- Ties the top of a round steel socket to the two upright walls of a bracket under a stool seat.
- Datum: the socket's axis, and the ledge on which this part lies (z = 0).
- Socket: 31 mm across above the ledge, 33 mm below it, ending at z = 4. A lever sweeps down to that height.
- Walls: inner faces at y = ±23.5, running at least 50 mm each way along x at this level.
- The part is welded to the socket and both walls.
- Load: with the bracket's floor 18.5 mm lower, it holds the socket against 147 Nm of tilt. That is 7.9 kN, in any direction in its plane.
- Painted after welding, used indoors.
- Volume: 50,000 a year.

All the load lies in the part's own plane, so a flat plate does the job. I blank and pierce it in one stroke from 2.5 mm S355 strip.

The thickness fits under the lever and leaves 1.5 mm of socket above it for a weld. Against the socket, 7.9 kN presses on 31 × 2.5 mm, about 102 MPa.

It is 46.8 mm wide, so it drops between the walls with 0.1 mm a side, a gap that a weld closes easily. The 31.2 mm hole slips over the neck and still rests on the ledge. Along the walls it is 50 mm long. Less the 2 mm corner radii, that gives two weld seams of 46 mm, and a push along the walls loads them with 7,900/92 = 86 N per mm.

CAD program (CadQuery, mm):

```python
"""Bridge. Ties the top of the taper socket to both walls of the bracket."""

import cadquery as cq

CONE_SEAT_NECK = 31
CONE_SEAT_PLAY = 0.2
PLATE_T = 2.5
BRACKET_W = 52
BRIDGE_L = 50
BRIDGE_W = BRACKET_W - 2 * PLATE_T - 0.2
BRIDGE_R = 2

result = (
    cq.Workplane("XY")
    .box(BRIDGE_L, BRIDGE_W, PLATE_T, centered=(True, True, False))
    .edges("|Z")
    .fillet(BRIDGE_R)
    .faces(">Z")
    .workplane(origin=(0, 0, PLATE_T))
    .hole(CONE_SEAT_NECK + CONE_SEAT_PLAY)
)
```
